On a portable drill this piece stands on the magnet base and steadies the cutter's arbor close to the work. With heights from the base's top and distances from the arbor's axis, it holds a needle bearing, 47 mm outside and 12 mm long, between two 60 mm thrust washers at 39 and 56 mm, and is fixed by two M10 bolts 43 mm behind the axis and 22 mm to each side. The base begins 28 mm behind the axis and the housing 63.5 mm behind it; a 38 mm cutter turns below the bearing, and its side pull can reach 1.2 kN at the bearing. It must line up with an arbor that the spindle has already located, in chips and fluid; 3,000 a year.

An eye on a leg is a natural casting, and ductile iron is stiff and takes the bolts' pressure. It is sand-cast, then faced, bored and painted.

The eye is 66 mm across, so the washers bear fully, and 17 mm high. Its bore is 0.025 mm under 47 mm to grip the drawn-cup bearing. Below the eye the leg is relieved to 38 mm from the axis, which leaves 19 mm round the largest cutter, with a 3 mm fillet at the root.

A pull of 1.2 kN at mid-eye, 47.5 mm up, makes 57 N m at the foot. If it tips forward over the front edge, 12 mm from the bolts, each bolt sees 2.4 kN, little for an M10. Their 11 mm holes let the bracket find the arbor before it is tightened.

The leg is cored between the bolts to save weight, with at least 4 mm of wall. Its back is milled to stand 2 mm off the housing.

The part in CadQuery (millimetres):

```python
"""Support bracket. The origin lies on the arbor's axis, 47 mm below the base's top; +X points back to the housing."""

import cadquery as cq

STOCK = 1.5
MAGNET_H = 47
EYE_R, EYE_BOTTOM, EYE_TOP, EYE_BORE, RELIEF_R, ROOT_R = 33, 86, 103, 47, 38, 3
LEG_FRONT, LEG_REAR, BRACKET_BOLTS = 31, 61.5, [(43, -22), (43, 22)]  # the back is milled, to stand 2 clear of the housing
LEG_ROWS = [(MAGNET_H - 4, 62, 35), (EYE_BOTTOM, 60, 33.5), (EYE_TOP + 4, 52.5, 32.5)]  # height, back and half width as cast
LEG_CORE = (42, 56.2, -12.5, 12.5, 3)  # the leg is hollow between its bolts
NEEDLE_PRESS = 0.025


def block(x0, x1, y0, y1, z0, z1):
    return cq.Workplane("XY", origin=(x0, y0, z0)).box(x1 - x0, y1 - y0, z1 - z0, centered=False)


def both_sides(half):
    """The whole outline from its half with the second coordinate positive."""
    return [*half, *[(u, -v) for u, v in reversed(half) if v]]


def leg_section(z, back, half):
    points = both_sides([(back + 1.2, 0), (back, half), (LEG_FRONT - STOCK, half), (LEG_FRONT - STOCK - 1.2, 0)])
    section = cq.Sketch().polygon([*points, points[0]]).vertices(">Y or <Y").fillet(3).reset()
    return section.moved(cq.Location(cq.Vector(0, 0, z)))


def bracket_outside():
    leg = cq.Workplane("XY").placeSketch(*[leg_section(*row) for row in LEG_ROWS]).loft(ruled=True)
    eye_plane = cq.Workplane("XY", origin=(0, 0, EYE_BOTTOM - 1))
    height = EYE_TOP + 4 - (EYE_BOTTOM - 1)
    eye = eye_plane.circle(EYE_R).extrude(height)
    neck = (
        eye_plane.polyline(both_sides([(LEG_FRONT + 9, EYE_R - 1.5), (4, EYE_R - 0.3)]))
        .close()
        .extrude(height)
    )
    return leg.union(eye.union(neck))


def leg_core():
    """It is as long in its print as in the leg."""
    x0, x1, y0, y1, r = LEG_CORE
    length = 2 * (EYE_BOTTOM - MAGNET_H) + 6
    return block(x0, x1, y0, y1, EYE_BOTTOM - length, EYE_BOTTOM).edges("|Z").fillet(r)


relief = cq.Workplane("XY").circle(RELIEF_R).extrude(EYE_BOTTOM).faces(">Z").edges().fillet(ROOT_R)
front = block(-50, LEG_FRONT, -50, 50, 0, EYE_BOTTOM).edges(">Z and >X").fillet(ROOT_R)

result = (
    bracket_outside()
    .cut(leg_core())
    .intersect(block(-50, LEG_REAR, -50, 50, MAGNET_H, EYE_TOP))
    .cut(relief)
    .cut(front)
    .copyWorkplane(cq.Workplane("XY", origin=(0, 0, EYE_TOP)))
    .pushPoints([(0, 0)])
    .hole(EYE_BORE - NEEDLE_PRESS, 20)
    .pushPoints(BRACKET_BOLTS)
    .hole(11, 60)
)
```
